- Clamped under a vertical tow pin by an M10 screw in a 16 mm tube; it moves the pin through its 80 mm stroke. A spring of 26 diameter round the tube pushes it up. The spring stands on a fixed foot, which reaches x = −20 between y = −24 and 24; with the pin down, its top lies 62 below the datum. 150 a year.
- Datum: pin axis and lower end face; x across, y back.
- A crank roller presses down at x = 35 to 42, sweeping y = ±40, with 625 N at y = ±40, from the motor's 25 N m at the start. Nearer y = 0 the same torque presses a stuck pin harder: 25 N m over the roller's y. The crank itself starts at x = 43 and sweeps y = ±53.
- A fixed wall at x = 56 to 60.8 has an upright slot 10.5 wide at y = 60, to stop the collar turning.
- Two proximity switches look in from x = 56 at y = −60; range 4 mm.
- Hand release: with the pin down, a 12 mm peg passes its lowest point with its underside 77 below the datum. It covers x = −78.5 to −54.5, and y from −5 to 62 while it pushes. Its arm starts at x = −69.

Four neighbours shape this piece on three sides and at two levels. One 6.35 mm S235 blank, laser cut and folded twice, reaches them all without a weld.

On the roller's side the edge stops at x = 41.5, which carries nearly the whole roller and clears the crank by 1.5 mm. Two fingers pass beside the crank's sweep. The one at y = 60 is 10 mm wide and runs through the wall's slot. The one at y = −60 ends at x = 54, 2 mm from the switches.

On the other side the plate folds down and out again to a shoe whose top lies 77 mm below the datum. It ends at x = −67, 2 mm short of the release arm, and gives the peg 12.5 mm to press on.

At y = −40 the roller's 625 N stands 55 mm off the axis. It bends the slanting section through the screw hole, 69 mm wide without the hole, with 35 N m, about 74 MPa of the 235 at which S235 yields. If the pin is jammed fast within 0.7 mm of either end of its stroke, the roller stands within 7.6 mm of y = 0, and the motor can press with more than the 3.3 kN at which the plate yields. There it can bend the collar. Thicker plate is no sure cure, as the force has no limit toward y = 0. After such a jam the pin must be freed and a straightedge laid across the collar's top; a bent collar must be changed.

The model, in build123d:

```python
"""Pin collar. The roller runs on it. One finger slides in the bracket, the other passes the switches. Its far side is folded down and out to a shoe for the hand release."""

from build123d import *

THIN = 1.52
SKIN = 1.9
LIGHT = 3.04
FRAME = 4.76
CHEEK = 6.35
HEAVY = 7.94
BEND_R = {THIN: 2, SKIN: 2, LIGHT: 3.2, FRAME: 5, CHEEK: 8, HEAVY: 10}
PIN_Y = 610
PIN_STROKE = 80
PIN_HOUSING_Z = 259
PIN_BUSH = (30, 38, 30, 46, 4)
PIN_LOW = PIN_HOUSING_Z - PIN_BUSH[4] - PIN_STROKE  # the collar's top with the pin down
PIN_WALL_X = 56
CRANK_T = 12
CRANK_X = PIN_WALL_X - 1  # its back
FLAG_Y, FLAG_W = 60, 10
PROBE_GAP = 2
RELEASE_AT = (657, 150)
RELEASE_THROW = 46
RELEASE_Y = RELEASE_AT[0] - PIN_Y
RELEASE_PEG = (12, 24)
SHOE_LEG_X, SHOE_END, SHOE_YS, SHOE_Z = -35, -67, (-5, RELEASE_Y + 15), RELEASE_AT[1] - RELEASE_THROW - RELEASE_PEG[0] / 2
BACK = (0, 1, 0)


def folded(points, t, plane, r=None):
    """The section of a folded sheet: points are the corners of its middle line."""
    points, r = [Vector(*p) for p in points], r or BEND_R[t]
    ways = [(b - a).normalized() for a, b in zip(points, points[1:])]
    normals = [Vector(-w.Y, w.X) for w in ways]
    shifts = [normals[0], *(a + b for a, b in zip(normals, normals[1:])), normals[-1]]
    left, right = ([p + s * side * t / 2 for p, s in zip(points, shifts)] for side in (1, -1))
    with BuildSketch(plane) as sketch:
        with BuildLine():
            Polyline(*left, *right[::-1], close=True)
        make_face()
        for k, (a, b) in enumerate(zip(ways, ways[1:]), 1):
            inside, outside = (left[k], right[k]) if a.cross(b).Z > 0 else (right[k], left[k])
            fillet(sketch.vertices().sort_by_distance(inside)[0], r)
            fillet(sketch.vertices().sort_by_distance(outside)[0], r + t)
    return sketch.sketch


edge, near, far = CRANK_X - CRANK_T - 1.5, FLAG_Y - FLAG_W / 2, FLAG_Y + FLAG_W / 2
flag, guide, heel, back = PIN_WALL_X - PROBE_GAP, PIN_WALL_X + FRAME + 3, edge - 14, -16
top, shoe = -CHEEK / 2, SHOE_Z - PIN_LOW - CHEEK / 2
with BuildPart() as collar:
    with BuildSketch() as flat:
        Polygon((back, -16), (heel, -far), (flag, -far), (flag, -near), (edge, -near), (edge, near), (guide, near), (guide, far), (heel, far), (heel, SHOE_YS[1]), (back, SHOE_YS[1]), align=None)
        fillet(flat.vertices().filter_by_position(Axis.X, heel + 1, guide), 2)
    extrude(amount=-CHEEK)
    extrude(folded([(back, top), (SHOE_LEG_X, top), (SHOE_LEG_X, shoe), (SHOE_END, shoe)], CHEEK, Plane.XZ.offset(-SHOE_YS[0])), SHOE_YS[1] - SHOE_YS[0], BACK)
    Hole(5.1)

result = collar.part
```
